In a drum motor the last gear stage turns the shell through this internally toothed ring, driven by a 25-tooth spur pinion of module 1.5 whose axis lies 35.25 mm from the drum's. Measured inward from the shell's end, the ring seats at 33 mm in an end housing, in a recess 127 mm across and 3 mm deep with six M4 threads on a 119 mm circle, while the pinion's teeth run from 38 to 54 mm and the shell around them is bored to 130 mm. It passes 33 N m continuously and 130 N m at a direct start, runs in oil at 275 rpm, and is made 2,000 times a year.

The centre distance fixes the tooth count: 25 + 2 × 35.25 / 1.5 = 72. A direct start puts 130 N m / 0.054 m = 2,400 N on the teeth.

I turn the ring from 42CrMo4 tube and broach the teeth right through, since a broach needs a clear way out. Nitriding then hardens them without a quench, which could pull the ring out of round.

The ring is 22 wide, enough to reach from its seat to 1 mm past the pinion. Its outside is 126.9, ground true to the teeth. The 0.1 of play in the recess can set it 0.05 off centre, which changes the backlash by only 2 × 0.05 × tan 20° = 0.04.

Six 4.5 mm screw holes each lie behind a tooth. Behind a gap, only 1.4 mm of metal would remain between hole and tooth root. The tooth tips are shortened to 0.8 of the module.

CAD program (build123d, mm):

```python
"""Geared rim. z = 0 is its seat, 33 mm in from the shell's end, and z points inward."""

import math
from build123d import *

ON_FACE = (Align.CENTER, Align.CENTER, Align.MIN)
SLIP = 0.1
CLEARANCE = {3: 3.4, 4: 4.5, 5: 5.5}
RIM_D = 127
RIM_W = 22
RIM_EDGE = 0.4
RIM_SCREW_R = 59.5
RIM_SCREWS = 6
PRESSURE_ANGLE, BACKLASH = 20, 0.08
OUTPUT_MODULE = 1.5
RIM_TEETH = 72
RIM_ADDENDUM = 0.8


def pitch_d(module, teeth, helix=0):
    return module * teeth / math.cos(math.radians(helix))


def tooth_outline(module, teeth, shift=0, helix=0, addendum=1, dedendum=1.25, backlash=BACKLASH):
    """The transverse section of involute teeth, with one tooth on +x."""
    pitch_r = pitch_d(module, teeth, helix) / 2
    angle = math.atan(math.tan(math.radians(PRESSURE_ANGLE)) / math.cos(math.radians(helix)))
    base_r, tip_r, root_r = pitch_r * math.cos(angle), pitch_r + module * (addendum + shift), pitch_r - module * (dedendum - shift)
    half_at_base = (math.pi / 2 + 2 * shift * math.tan(math.radians(PRESSURE_ANGLE))) / teeth - backlash / 2 / pitch_r + math.tan(angle) - angle

    def flank(r, side):
        roll = math.acos(min(1, base_r / r))
        return Vector(r, 0).rotate(Axis.Z, side * math.degrees(half_at_base - math.tan(roll) + roll))

    radii = [root_r + (tip_r - root_r) * i / 5 for i in range(6)]
    tooth = [Edge.make_spline([flank(r, -1) for r in radii]),
             Edge.make_three_point_arc(flank(tip_r, -1), (tip_r, 0), flank(tip_r, 1)),
             Edge.make_spline([flank(r, 1) for r in radii[::-1]]),
             Edge.make_line(flank(root_r, 1), flank(root_r, -1).rotate(Axis.Z, 360 / teeth))]
    return Face(Wire([edge.rotate(Axis.Z, 360 * i / teeth) for i in range(teeth) for edge in tooth]))


def rim_opening():
    """The opening of the geared rim: its tooth gaps are the teeth of an outside gear."""
    return tooth_outline(OUTPUT_MODULE, RIM_TEETH, addendum=1.25, dedendum=RIM_ADDENDUM, backlash=-BACKLASH).rotate(Axis.Z, 180 / RIM_TEETH)


with BuildPart() as rim:
    Cylinder((RIM_D - SLIP) / 2, RIM_W, align=ON_FACE)
    chamfer(rim.edges().filter_by(GeomType.CIRCLE), RIM_EDGE)
    extrude(rim_opening(), RIM_W, dir=(0, 0, 1), mode=Mode.SUBTRACT)
    with PolarLocations(RIM_SCREW_R, RIM_SCREWS):
        Hole(CLEARANCE[4] / 2)

result = rim.part
```
